Cover for a freezer box: it slips over a PP tray, keeps frost off 81 vials and carries stacked boxes. Datum: the centre of the tray's rim plane, z pointing down into the tray.

- Tray rim: 129.7 mm square outside, 0.9 mm thick with a 0.5 mm flat top; it can spring inward. The tray narrows downward by 0.5 degrees a side.
- Notch in the rim's -x side at y = -56.8: 3.2 mm wide, 5.5 mm deep. The lid must seat only with this notch.
- Vial caps: 13.5 mm across, outer centres 56.8 mm from both axes, tops at z = -8.1.
- Rack bay: 135 mm square; its roof is at z = -13.5.
- The tray's lower 25 mm, below z = 16.5, stay free for the hand.
- Stack: 30 N on four 4.2 mm feet at (±60.5, ±60.5), none of it on the vials.
- Pull-off force: 10 N or less.
- -90 to 121 °C; washed with ethanol or bleach.
- 100,000 a year, from tools without side-moving parts.

PP matches the tray's shrinkage in the cold; injection moulding suits a 1.2 mm shell at this volume. The top sits 11.5 mm above the rim, which leaves 2.2 mm over the caps and 2 mm under the bay's roof. The skirt is 27 mm deep and 133 mm wide at its mouth, with 0.32 mm of play a side at the rim.

Seven wall ribs and four corner ribs stop on the rim and take the stack; the corner ribs stand close to the feet. The wall ribs run on 3 mm as low grips with 0.35 mm interference, then ramp into the wall at 12 degrees. The pull is estimated at 7 to 8 N and is to be tested.

The eighth rib is the key. It reaches 5 mm past the stops, and the ramps meet the rim at 4.6 mm, so on a centred, wrongly turned lid the key lands first. All the ribs get lower toward the mouth and draw straight.

The model, in build123d:

```python
"""Lid. z = 0 is its top face and z points down to its mouth; the rim of the tray, here called the base, is at z = 11.5."""

from math import radians, sqrt, tan
from build123d import *

BOX_W, BOX_H = 133, 53
WALL = 1.2  # the lid's walls and top, and the base's walls and floor
DRAFT = 0.5  # degrees a side
EDGE_R = 1.2  # round the lid's top
SPREAD = 2 * tan(radians(DRAFT))  # gain in width for each mm of height
PLACES, PITCH = 9, 14.2
CELL = 13
SPAN = (PLACES - 1) * PITCH
BASE_H = 41.5
FOOT_H = 0.4
BASE_W = SPAN + CELL + 2 * WALL - SPREAD * WALL
RIM_W = BASE_W + SPREAD * (BASE_H - FOOT_H)
LID_H, LID_R = 27, 2.5
LID_W = BOX_W - SPREAD * LID_H
CEILING_R, SKIRT_LEAD = 0.6, 0.5
STOP_H = BOX_H - BASE_H  # the ribs rest on the base's rim here
RIB_W, RIB_DEPTH = 2, 1.3  # two on each wall, clear of 13.5 caps
GRIP_H, RAMP = 14.5, 12  # they run on as low ribs that rub on the rim, and ramp into the wall at this angle
LID_GRIP = 0.35  # interference a side, of which 0.2% of unequal shrinkage takes 0.13
KEY_H = 5  # the rib at the tray's notch is longer; on a lid that is turned wrongly it lands before the others grip
CORNER_W, CORNER_DEPTH = 2.5, 4  # diagonal ribs
DIMPLE_D, DIMPLE_H, PIP_D = 6, 0.3, 3  # gate mark
ON_FLOOR = (Align.CENTER, Align.CENTER, Align.MIN)


def block(width, radius, start, end, edge=0, angle=DRAFT):
    """A square block that has its sizes and a rounded edge at z = start, and widens by the angle up to z = end."""
    with BuildPart() as part:
        with BuildSketch(Plane.XY.offset(start)):
            RectangleRounded(width, width, radius)
        extrude(amount=end - start)
        draft(part.faces().sort_by(Axis.Z)[1:-1], Plane.XY.offset(start), -angle)
        if edge:
            fillet(part.edges().group_by(Axis.Z)[0], edge)
    return part.part


def lid_outside():
    with BuildPart() as lid:
        add(block(LID_W, LID_R, 0, LID_H, EDGE_R))
        # the gate's pip, trimmed flush, in its dimple
        Cone(DIMPLE_D / 2, DIMPLE_D / 2 - DIMPLE_H, DIMPLE_H, align=ON_FLOOR, mode=Mode.SUBTRACT)
        Cylinder(PIP_D / 2, DIMPLE_H, align=ON_FLOOR)
    return lid.part


def rib(*outline):
    """A rib that stands on the lid's ceiling, from its outline in x and z."""
    with BuildPart() as part:
        with BuildSketch(Plane.XZ):
            Polygon(*outline, align=None)
        extrude(amount=RIB_W / 2, both=True)
        draft(part.faces().filter_by(Axis.Y), Plane.XY.offset(WALL), DRAFT)
    return part.part


inside = (LID_W + SPREAD * WALL) / 2 - WALL
root, crest, grip = inside + WALL / 2, inside - RIB_DEPTH, RIM_W / 2 - LID_GRIP
ramp_end, key_end = GRIP_H + (root - grip) / tan(radians(RAMP)), STOP_H + KEY_H
wall_rib = rib((root, WALL), (root, ramp_end), (grip, GRIP_H), (grip, STOP_H), (crest + SPREAD * STOP_H / 2, STOP_H), (crest, WALL))
key = rib((root, WALL), (root, key_end), (crest + SPREAD * key_end / 2, key_end), (crest, WALL))
with BuildPart() as lid:
    add(lid_outside())
    add(block(2 * inside, LID_R - WALL, WALL, LID_H, CEILING_R), mode=Mode.SUBTRACT)
    chamfer(lid.faces().sort_by(Axis.Z)[-1].inner_wires()[0].edges(), SKIRT_LEAD)
    # two ribs on each wall: the key, and seven that stop and grip
    first, *others = (Rot(Z=turn) * Pos(Y=side * SPAN / 2) for turn in (180, 270, 0, 90) for side in (1, -1))
    add([first * key, *(place * wall_rib for place in others)])
    # corner ribs
    with BuildSketch(Plane.XY.offset(WALL)):
        with PolarLocations(inside * sqrt(2) - CORNER_DEPTH, 4, 45):
            Rectangle(CORNER_DEPTH - WALL / 4, CORNER_W, align=(Align.MIN, Align.CENTER))
    extrude(amount=STOP_H - WALL, taper=DRAFT)

result = lid.part
```
